An electrical cabinet's hinged door must stop at 100 degrees. The stay that does it works in a gap 7.5 mm high between the top of the box and the door's folded edge, where a washer under that edge takes 1.5 mm. Seen from above with the door shut, and measured from the hinge axis, a fixed 6 mm pin stands 330 mm towards the latch side and 4 mm back. The stay pivots on the door 80 mm from the axis, straight towards the latch side, on a shoulder screw with an M5 thread that comes down through the door's edge. Someone may lean on the open door with 100 N at its free edge, 460 mm from the hinge. There is no room for lubrication or a nut. 400 a year.

A flat link with a slot needs only the pin and the screw. From pivot to pin it is 250 mm with the door shut and 353.7 mm at 100 degrees. So the slot's far end lies at 356.7 mm, half a pin further, and is itself the stop. The near end is at 238 mm, which leaves the pin 9 mm free when the door is shut.

The 100 N push makes 46 Nm about the hinge. The stay pulls 73 mm from the axis, so it carries about 630 N. It is 18 mm wide and 5 mm thick with a 6.6 mm slot, and the two strips beside the slot see 630 / 57 = 11 MPa.

I laser-cut it from 304 stainless sheet, which needs no paint that the pin would wear off. The 5 mm thickness fits the gap and is tapped M5, so no nut is needed.

The model, in OpenSCAD:

```openscad
/*
Door stay.

The origin is the pivot's centre on the stay's top face, not the hinge axis; x runs along the slot and z points up.
The hinge and pin positions are measured in the cabinet: x from its left side, y rearward from the front of its base.
*/

$fn = 96;
eps = 0.01;

PROUD = 40;
CLEAR_M6 = 6.6;
COLUMN_X = 361;
DOOR_W = 472;
PIVOT = 12;
HINGE_X = COLUMN_X - DOOR_W / 2 + PIVOT;
HINGE_Y = PIVOT - PROUD;
// a slotted stay on a pin stops each door
DOOR_SWING = 100;
STAY_T = 5;
STAY_W = 18;
STAY_ARM = 80;
PIN_D = 6;
PIN_X = 467;
PIN_Y = -24;

// distance from the stay's pivot to the pin with the door at the given swing
function stay_reach(swing) = norm([
    PIN_X - HINGE_X - STAY_ARM * cos(swing),
    PIN_Y - HINGE_Y + STAY_ARM * sin(swing)
]);

STAY_SHUT = stay_reach(0);
STAY_OPEN = stay_reach(DOOR_SWING);

start = STAY_SHUT - 2 * PIN_D;
end = STAY_OPEN + PIN_D / 2;

// slot along x, centred on the origin; length is overall
module slot(length, d) {
    hull()
        for (side = [-1, 1])
            translate([side * (length - d) / 2, 0])
                circle(d = d);
}

module stay() {
    difference() {
        translate([end / 2, 0, -STAY_T])
            linear_extrude(STAY_T)
                slot(end + STAY_W, STAY_W);

        translate([(start + end) / 2, 0, -STAY_T - eps])
            linear_extrude(STAY_T + 2 * eps)
                slot(end - start, CLEAR_M6);

        translate([0, 0, -STAY_T - eps])
            cylinder(r = 2.5, h = STAY_T + 2 * eps); // tapped M5
    }
}

stay();
```
